A tracked toy car needs a body that carries its headlamp and solar mast; children push it on and pull it off. From the floor midway between the axles (y rearward), the tub's 1.1 mm side walls stand 33.3 mm out at z 16 and lean out 0.8°; their rim rises from z 38 at y -40 to 51.5 at y 52. On each side, 3 mm wide nubs reach 37 mm out, with undersides at y -49, z 26.5 and y 40, z 38.5. Rubber bands, 40.5 to 69.5 mm out, top out at z 41 over y -58 and z 53 over y 58. The lamp holder, 11.4 mm round with a 2 mm wide key along its underside, a flange at y -59 and a top latch at y -49, faces ahead at z 67. The mast's 14.5 × 6.9 mm foot hooks 9.2 mm below a seat at y 39.8, z 95. Lifted by one side, the body carries 3.1 N; 20,000 a year.

Snap legs, lamp supports and a mast socket all hang inside a styled skin. A thermoformed skin would need them as added pieces, so this is one ABS moulding, with a 1.1 mm skin and 2° of draft on its lofted sides.

- Four legs, 12 mm wide and 1.2 mm thick, hang with their inner faces 36.2 mm out. The nubs catch in their windows with 0.8 mm of overlap. A prong inside the tub's wall, 0.1 mm clear of it, stops each leg from drifting off its nub.
- Two bulkheads hold the lamp holder at two places along its barrel, and a keyway stops it turning. A slot in the lamp's hood reaches its latch.
- The mast's socket is a 9 mm deep sleeve under a level seat, so the hooks catch below its end.
- The wings reach about 137 mm across. Their rim passes about 0.8 mm above the bands at the rear wheels.

The mould opens along the rim; slides form the lamp bore and the leg windows.

CAD program (CadQuery, mm):

```python
"""Shell."""

from math import cos, hypot, radians, sin, tan
import cadquery as cq

DRAFT = 0.6  # on the legs, the bulkheads and the mast's socket
SKIN, SKIN_DRAFT, RIB_T = 1.1, 2, 0.9
RIM = [(-100, 26.3), (-79.8, 26.3), (-69.5, 35.5), (-60, 38.7), (-47, 39.8), (-36, 43.6), (58, 53.9), (72, 52.6), (84.5, 53), (90, 64), (100, 64)]  # y, z
LEDGE_Z = 42
SKIRT_HALF, SKIRT_NOSE, SKIRT_BOW, SKIRT_CORNER, SKIRT_END = 38.4, -90.5, 7.5, 9, -30
NOSE_TIP, NOSE_CORNER, NOSE_COVE = -88.8, (21, -87.2), (23.4, -76.2)  # in plan, at the ledge
NOSE_CORNER_R, NOSE_COVE_R, NOSE_LEAN, NOSE_EDGE = 5, 4, 5, 1.5
POD_BLEND, HOOD_BLEND, CANOPY_BLEND, WINDOW_BLEND = 3, 6, 4, 1.2
PODS = 36, [(-92, 36.3, 49.6, 0.8, 7), (-38, 36.6, 63.8, 0.6, 7.5), (2, 36.8, 68.1, 0.6, 8.5)]
BONNET = 36, [(-92, 21.5, 51.5, 1.5, 3), (-68, 22.3, 64.5, 3.5, 5), (-34, 23, 72.3, 3, 6), (2, 23.2, 75.5, 2.5, 6)]
HAUNCH = 37, [(-6, 37.7, 68.8, 1.2, 9.5), (18, 41, 68.2, 4.5, 9), (42, 47, 66.8, 8.5, 6), (64, 46, 63, 7, 5), (81, 26, 57.5, 2, 4)]
FLANK = 38, [(-38, 35, 43.4, 2.5, 2.5), (-9, 45.5, 60.5, 8, 3), (20, 48, 66, 8.5, 3), (48, 46, 64, 7.5, 3)]
CANOPY = 56, [(-18.5, 21, 79.3, 2, 8.5), (0, 21.3, 88.7, 2.5, 9.5), (17, 21.5, 93, 3, 11), (37, 21.5, 93.4, 3, 11)]
WINDOWS = 57, [(-8, 24.6, 76, 1, 6.5), (13, 24.8, 84, 1.5, 8), (37, 24.6, 87, 1.5, 9)]
HOOP = 55, [(12, 25.5, 94.2, 2.5, 15), (53, 25.3, 93.2, 2.5, 15)]
BACK = 46, [(47.5, 25.9, 94.1, 2.5, 15.3), (58, 24.8, 89.5, 2.5, 13.5), (69, 23, 77, 2, 10)]
BOOMS = 44, [(40, 6.1, 73, 0.4, 4), (54, 8.9, 73, 0.4, 4), (71, 9.3, 72, 0.4, 4), (89, 9.7, 72.8, 0.4, 4.5)]
HOOD = 52, [(-60, 12.9, 76.6, 11.6, 1.5), (-46, 15, 74.7, 9, 1.5), (-28, 15, 71.6, 4.6, 1.5)]
COLLAR = 50, [(-72.5, 11.4, 77.3, 0.3, 10.6), (-57, 11.4, 77.6, 0.3, 10.6)]
BEAD = 52, [(-60.2, 12.1, 78.1, 0.3, 11.2), (-58.2, 12.1, 78.1, 0.3, 11.2)]  # between hood and collar
BOOM_X = 19.3
HOOP_EDGE = [(15, 64), (27, 71), (31, 82), (32.5, 96)]  # y, z: the hoop's front edge sweeps round the side windows
WING_PLAN = [(34.5, -44), (68, 18.5), (68.8, 62), (52, 75), (24, 84)]  # x, y
WING_SIDE = [(-50, 42.8), (19, 54.2), (39, 60), (58, 60.2), (90, 54.4)]  # y, z
WING_CORNER, WING_EDGE = 14, 3.5
SUNK_PLAN = [(43.5, -19), (62.5, 20), (61.5, 42.5), (43.5, 39.5)]  # the sunk panel on each wing
SUNK_SIDE = [(-30, 44.9), (20, 53.1), (33, 57.9), (50, 58.7)]
FLUTES, FLUTE_PITCH = 5, 6.2
FLUTE_LINE = [(14.5, 90.8), (0, 87.5), (-13, 81.6)]  # y, z of the middle flute's bottom
LAMP_Z, LAMP_OPENING, COLLAR_LEAN, COLLAR_EDGE = 67, 17.2, 21, 1.2
SCOOP_D, SCOOP_FALL, SCOOP_AT = 22, 9.5, (-71, 57.8)
SLOT_Y, SLOT_L, SLOT_W = -47, 3.6, 3.4  # a pin through it frees the lamp holder's latch
BULKHEAD_YS, BULKHEAD_T, BULKHEAD_HALF, BULKHEAD_FOOT = (-58.8, -50.2), 1.2, 12, 58.8
LEG_X, LEG_W, LEG_T, LEG_TIP = 36.2, 12, 1.2, (0.6, 1.5)  # the tip's lead-in: across and along
LATCHES = [(-49, 26.5, LEDGE_Z - 0.6), (40, 38.5, 70)]  # y, z and root height of the legs that catch on the chassis
NUB_W = 3
NUB_H = 2.6
FORK_W, FORK_PLAY, FORK_DEPTH, FORK_TIP = 2.5, 0.1, 4.5, (1.5, 3)  # a prong inside the chassis' wall keeps each leg over its nub
LATCH_GAP = 0.2
SOCKET_TOP, SOCKET_DEPTH, SOCKET_L, SOCKET_W, SOCKET_RIM = 95, 9, 14.6, 7, 2.6
WALL = 1.1
TUB_HALF = 33.3
TUB_DRAFT = 0.8
LOW_FLOOR = 16
TUB_RIM = [(-110, 38), (-40, 38), (52, 51.5), (110, 51.5)]  # y, z
HOLDER_D = 11.4
HOLDER_KEY = 2
PANEL_AT, PANEL_TILT = (0, 35.6, 127.6), 48  # the middle of its face
PIVOT_BEHIND, PIVOT_BELOW = 9.2, 4
PANEL = cq.Location(PANEL_AT, (1, 0, 0), PANEL_TILT)
PIVOT_Y = (PANEL * cq.Location((0, -PIVOT_BELOW, -PIVOT_BEHIND))).toTuple()[0][1]


def slope(angle):
    return tan(radians(angle))


def outline(points, radius=0):
    """A closed polygon, with rounded corners if a radius is given."""
    wire = cq.Workplane("XY").polyline(points).close().val()
    return wire.fillet2D(radius, wire.Vertices()) if radius else wire


def drawn_along(points, y0, y1):
    """An outline (x, z) drawn out along Y."""
    return cq.Workplane("XZ", origin=(0, y0, 0)).polyline(points).close().extrude(y0 - y1).val()


def under(line, radius):
    """All that lies below a line (y, z) with rounded corners."""
    y0, y1 = line[0][0], line[-1][0]
    plane = cq.Workplane("YZ", origin=(-100, 0, 0))
    wire = plane.polyline([*line, (y1, -10), (y0, -10)]).close().val()
    profile = wire.fillet2D(radius, [v for v in wire.Vertices() if y0 + 0.01 < v.Y < y1 - 0.01])
    return cq.Workplane("YZ", origin=(-100, 0, 0)).add(profile).toPending().extrude(200).val()


def drafted(plan, at, heights, angle, inset=0):
    """A plan outline that has its size at the height at and narrows upward; inset gives the room inside it."""
    sections = []
    for z in heights:
        gap = (at - z) * slope(angle) - inset
        wire = plan.offset2D(gap, "intersection")[0] if gap else plan
        sections.append(wire.moved(cq.Location((0, 0, z))))
    return cq.Solid.makeLoft(sections, True).clean()


def rib(xs, ys, root, tip, draft=DRAFT):
    """An upright block that spans xs and ys at the height tip, and thickens toward root."""
    grow = 2 * abs(tip - root) * slope(draft)
    sections = [
        cq.Workplane("XY", origin=(sum(xs) / 2, sum(ys) / 2, z))
        .rect(abs(xs[1] - xs[0]) + more, abs(ys[1] - ys[0]) + more)
        .val()
        for z, more in ((root, grow), (tip, 0))
    ]
    return cq.Solid.makeLoft(sections, True)


def about(middle, width):
    return middle - width / 2, middle + width / 2


def both_sides(shape):
    """A shape and its mirror image across the vehicle."""
    return [shape, shape.mirror("YZ")]


def arch(half, top, crown, shoulder, base):
    """A section of the shell: drafted sides, round shoulders and a crowned top."""
    foot = half + (top - crown - base) * slope(SKIN_DRAFT)
    wire = (
        cq.Workplane("XY")
        .moveTo(-half, top - crown)
        .lineTo(-foot, base)
        .lineTo(foot, base)
        .lineTo(half, top - crown)
        .threePointArc((0, top), (-half, top - crown))
        .close()
        .val()
    )
    return wire.fillet2D(shoulder, [v for v in wire.Vertices() if v.Y > base + 0.01])


def form(sizes, wall, front=None, back=None):
    """A form lofted through its rows; with wall, the room inside it.
    front, back: lean and edge radius of an end that shows, and the height at which it stands at its row's y."""
    base, rows = sizes
    sections = []
    for k, (y, half, top, crown, shoulder) in enumerate(rows):
        a, b = rows[max(k - 1, 0)], rows[min(k + 1, len(rows) - 1)]
        side, roof = (wall * hypot(1, (b[i] - a[i]) / (b[0] - a[0])) for i in (1, 2))
        section = arch(half - side, top - roof, crown * (half - side) / half, shoulder - wall, base)
        sections.append(section.moved(cq.Location(cq.Plane.named("XZ", (0, y, 0)))))
    body = cq.Solid.makeLoft(sections).clean()
    for end, y, way in ((front, rows[0][0], 1), (back, rows[-1][0], -1)):
        if end:
            lean, edge, height = end
            normal = cq.Vector(0, way * cos(radians(lean)), -sin(radians(lean)))
            face = cq.Plane(cq.Vector(0, y, height) + normal * (wall + 0.01), (1, 0, 0), normal)
            body = body.intersect(cq.Workplane(face).rect(400, 400).extrude(300).val()).clean()
            if edge - wall > 0.5:
                cap = cq.Workplane(obj=body).faces(cq.selectors.ParallelDirSelector(normal))
                body = body.fillet(edge - wall, [e for e in cap.edges().vals() if e.BoundingBox().zmax > height + 0.5])
    return body


def skirt(wall):
    """The band round the nose, whose top runs back along the sides as a sill."""
    corner = SKIRT_NOSE + SKIRT_BOW
    plan = (
        cq.Workplane("XY")
        .moveTo(-SKIRT_HALF, corner)
        .lineTo(-SKIRT_HALF, SKIRT_END)
        .lineTo(SKIRT_HALF, SKIRT_END)
        .lineTo(SKIRT_HALF, corner)
        .threePointArc((0, SKIRT_NOSE), (-SKIRT_HALF, corner))
        .close()
        .val()
    )
    plan = plan.fillet2D(SKIRT_CORNER, [v for v in plan.Vertices() if v.Y < corner + 0.01])
    band = drafted(plan, LEDGE_Z, (20, LEDGE_Z - wall), 1, wall)
    if not wall:
        band = band.fillet(0.8, [e for e in band.Edges() if e.BoundingBox().zmin > LEDGE_Z - 0.1])
    return band


def new_edges(a, b, combined):
    """The edges of a combination that neither of its two shapes had."""
    return cq.Compound.makeCompound(combined.Edges()).cut(*a.Edges(), *b.Edges()).Edges()


def blended(a, b, radius, where):
    """Two forms joined, with a blend along each crease whose bounding box where accepts."""
    body = b.fuse(a).clean()
    return body.fillet(radius, [e for e in new_edges(a, b, body) if where(e.BoundingBox())])


def bonnet(wall):
    """The bonnet between its pods; a cove leads from its nose to the front of each."""
    (x0, y0), (x1, y1) = NOSE_CORNER, NOSE_COVE
    plan = (
        cq.Workplane("XY")
        .polyline([(-x0, y0), (-x1, y1), (-45, y1), (-45, 10), (45, 10), (45, y1), (x1, y1), (x0, y0)])
        .threePointArc((0, NOSE_TIP), (-x0, y0))
        .close()
        .val()
    )
    plan = plan.fillet2D(NOSE_CORNER_R, [v for v in plan.Vertices() if v.Y < y0 + 0.01])
    plan = plan.fillet2D(NOSE_COVE_R, [v for v in plan.Vertices() if abs(abs(v.X) - x1) < 0.01])
    forms = blended(form(BONNET, wall), form(PODS, wall), POD_BLEND + wall, lambda box: box.zmin > LEDGE_Z and box.ylen > 1)
    front = drafted(plan, LEDGE_Z, (30, 78), NOSE_LEAN, wall)
    body = forms.clean().intersect(front).clean()
    if not wall:
        body = body.fillet(NOSE_EDGE, [e for e in new_edges(forms, front, body) if e.BoundingBox().zmax > LEDGE_Z])
    return body


def scoop(wall):
    """Lets the bulb's light down onto the road."""
    fall = cq.Vector(0, -cos(radians(SCOOP_FALL)), -sin(radians(SCOOP_FALL)))
    return (
        cq.Workplane(cq.Plane((0, *SCOOP_AT), (1, 0, 0), fall))
        .workplane(offset=-6 - wall)
        .moveTo(0, SCOOP_D / 2)
        .circle(SCOOP_D / 2 + wall)
        .extrude(30)
        .val()
    )


def wings(wall):
    plan = outline([*WING_PLAN, *((-x, y) for x, y in reversed(WING_PLAN))], WING_CORNER)
    body = drafted(plan, 54, (30, 70), SKIN_DRAFT, wall)
    body = body.intersect(under([(y, z - wall) for y, z in WING_SIDE], 25)).clean()
    edges = [(e, e.BoundingBox()) for e in body.Edges()]
    return body.fillet(WING_EDGE - wall, [e for e, box in edges if box.zmin > 35 and box.xmin * box.xmax > 0])


def sunk_panel(wall):
    panel = drafted(outline(SUNK_PLAN, 1.5), 58, (44 - wall, 72), -4, -wall)
    return panel.cut(under([(y, z - wall) for y, z in SUNK_SIDE], 6)).clean()


def hoop(wall):
    edge = [(y + wall, z - wall * (k < 2)) for k, (y, z) in enumerate(HOOP_EDGE)]
    opening = (
        cq.Workplane("YZ")
        .spline(edge)
        .lineTo(edge[-1][0] + 0.2, 100)
        .lineTo(0, 100)
        .lineTo(0, edge[0][1] - 3)
        .close()
        .extrude(40)
        .val()
    )
    return form(HOOP, wall, back=(2, 0, 55)).cut(*both_sides(opening)).clean()


def flutes(wall):
    """V-grooves down the canopy, deep at their upper ends; with wall, the ridges that they make inside."""
    _, half, _, crown, _ = CANOPY[1][1]
    cutters = []
    for k in range(FLUTES):
        x = (k - FLUTES // 2) * FLUTE_PITCH
        sections = []
        for n, (y, z) in enumerate(FLUTE_LINE):
            lean = 0 if n else 15
            origin = (x, y + wall * (n == 0), z - crown * (x / half) ** 2 - 1.5 * wall)
            plane = cq.Plane(origin, (1, 0, 0), (0, -cos(radians(lean)), sin(radians(lean))))
            sections.append(cq.Workplane(plane).polyline([(0, 0), (2.9, 3), (-2.9, 3)]).close().val())
        cutters.append(cq.Solid.makeLoft(sections).clean())
    return cutters


def shell_form(wall):
    """The shell's outer body as one solid; with wall, the room inside it."""
    tail = form(HAUNCH, wall, front=(2, 0, 45), back=(2, 0, 45)).fuse(wings(wall), form(FLANK, wall)).clean()
    tail = tail.cut(*both_sides(sunk_panel(wall))).clean()

    canopy = form(CANOPY, wall, front=(27, 7, 70))
    hooded = blended(form(HOOD, wall), bonnet(wall), HOOD_BLEND + wall, lambda box: box.ymax > SLOT_Y)
    glazed = blended(canopy, form(WINDOWS, wall, front=(12, 5, 62)), WINDOW_BLEND + wall, lambda box: box.zmax > 60 and box.ymin < 30)
    nose = blended(canopy, hooded, CANOPY_BLEND + wall, lambda box: box.zmin > LAMP_Z and box.ymin < 0).clean()
    nose = nose.fuse(glazed).clean()
    nose = nose.cut(scoop(wall), *flutes(wall)).clean()
    nose = nose.fuse(form(COLLAR, wall, front=(COLLAR_LEAN, COLLAR_EDGE, 58), back=(2, 0, 58)), skirt(wall)).clean()
    if not wall:
        nose = nose.fuse(form(BEAD, 0, front=(1, 0.6, 60), back=(1, 0.6, 60))).clean()

    cabin = form(BACK, wall, front=(3, 0, 60), back=(12, 5, 62)).fuse(hoop(wall)).clean()
    boom = form(BOOMS, wall, back=(14, 3, 59)).moved(cq.Location((BOOM_X, 0, 0)))
    cabin = cabin.fuse(*both_sides(boom)).clean()

    return cabin.fuse(tail, nose).clean()


def rim_height(y):
    """How high the chassis' wall stands at y."""
    (y0, z0), (y1, z1) = TUB_RIM[1:3]
    return z0 + (z1 - z0) * min(max((y - y0) / (y1 - y0), 0), 1)


def shell_legs():
    """On one side: two legs that hang outside the chassis' wall, each with a rib that stands on that wall and forks over it."""
    (tip_x, tip_z), (fork_x, fork_z) = LEG_TIP, FORK_TIP
    legs = []
    for y, z, root in LATCHES:
        end, rim = z - 3, rim_height(y + RIB_T / 2)
        prong, low = TUB_HALF + (rim - LOW_FLOOR) * slope(TUB_DRAFT) - WALL - FORK_PLAY, rim - FORK_DEPTH
        fork = [(prong - FORK_W - 0.4, 70), (prong - FORK_W, low), (prong - fork_x, low), (prong - 0.02, low + fork_z), (prong, rim), (LEG_X + 0.4, rim), (LEG_X + 0.7, 70)]
        web = drawn_along(fork, *about(y, LEG_W)).intersect(rib((0, LEG_X + 5), about(y, RIB_T), 71, low - 1)).clean()
        leg = web.fuse(rib((LEG_X, LEG_X + LEG_T), about(y, LEG_W), root, end)).clean()
        lead_in = [(LEG_X - tip_x, end + 2 * tip_z), (LEG_X + 2 * tip_x, end - tip_z), (LEG_X - tip_x, end - tip_z)]
        legs.append(leg.cut(drawn_along(lead_in, *about(y, LEG_W + 1))).clean())
    return cq.Compound.makeCompound(legs)


def leg_windows(out=SKIRT_HALF + 1):
    """On one side: the windows that the chassis' nubs catch in."""
    return (
        cq.Workplane("XY")
        .pushPoints([(LEG_X - 1, y, z - LATCH_GAP / 2) for y, z, _ in LATCHES])
        .box(out - LEG_X + 1, NUB_W + 2 * LATCH_GAP, NUB_H + 2 * LATCH_GAP, centered=(False, True, False))
        .val()
    )


def lamp_bore(out=-74):
    """The opening in the lamp's collar, and the holder's bore through both bulkheads."""
    steps = out, BULKHEAD_YS[0] - 3, BULKHEAD_YS[1] + 2
    return (
        cq.Workplane("XY", origin=(0, 0, LAMP_Z))
        .polyline([(0, steps[0]), (LAMP_OPENING / 2, steps[0]), (LAMP_OPENING / 2, steps[1]), (HOLDER_D / 2 + 0.1, steps[1]), (HOLDER_D / 2 + 0.1, steps[2]), (0, steps[2])])
        .close()
        .revolve(360, (0, 0), (0, 1))
        .val()
    )


def roof_holes():
    """The post's socket, and the slot over the holder's latch."""
    return [
        rib(about(0, SOCKET_L), about(PIVOT_Y, SOCKET_W), SOCKET_TOP + 1, SOCKET_TOP - SOCKET_DEPTH - 0.5),
        rib(about(0, SLOT_W), about(SLOT_Y + 0.1, SLOT_L - 0.2), 78, LAMP_Z + HOLDER_D / 2 + 0.2, 2),
    ]


def shell_outside():
    """The outer body, with the level seat for the post."""
    seat = rib(about(0, SOCKET_L + 2 * SOCKET_RIM), about(PIVOT_Y, SOCKET_W + 2 * SOCKET_RIM), SOCKET_TOP - 4, SOCKET_TOP, 5)
    return shell_form(0).fuse(seat).clean()


def shell_hollow():
    """The room inside the shell and below its rim, less all that hangs into it."""
    keyway = rib(about(0, HOLDER_KEY + 0.2), (-62, -45), 55, LAMP_Z)
    bulkheads = [
        rib(about(0, 2 * BULKHEAD_HALF), (y + 0.1, y + BULKHEAD_T), 82, BULKHEAD_FOOT).cut(keyway).clean()
        for y in BULKHEAD_YS
    ]
    sleeve = rib(about(0, SOCKET_L + 2 * WALL), about(PIVOT_Y, SOCKET_W + 2 * WALL), SOCKET_TOP, SOCKET_TOP - SOCKET_DEPTH)
    hollow = shell_form(SKIN).fuse(under(RIM, 5)).clean()
    return hollow.cut(*both_sides(shell_legs()), *bulkheads, sleeve).clean()


shell = shell_outside().cut(shell_hollow()).clean()
shell = shell.cut(lamp_bore(), *roof_holes(), *both_sides(leg_windows())).clean()

result = cq.Workplane(obj=shell)
```
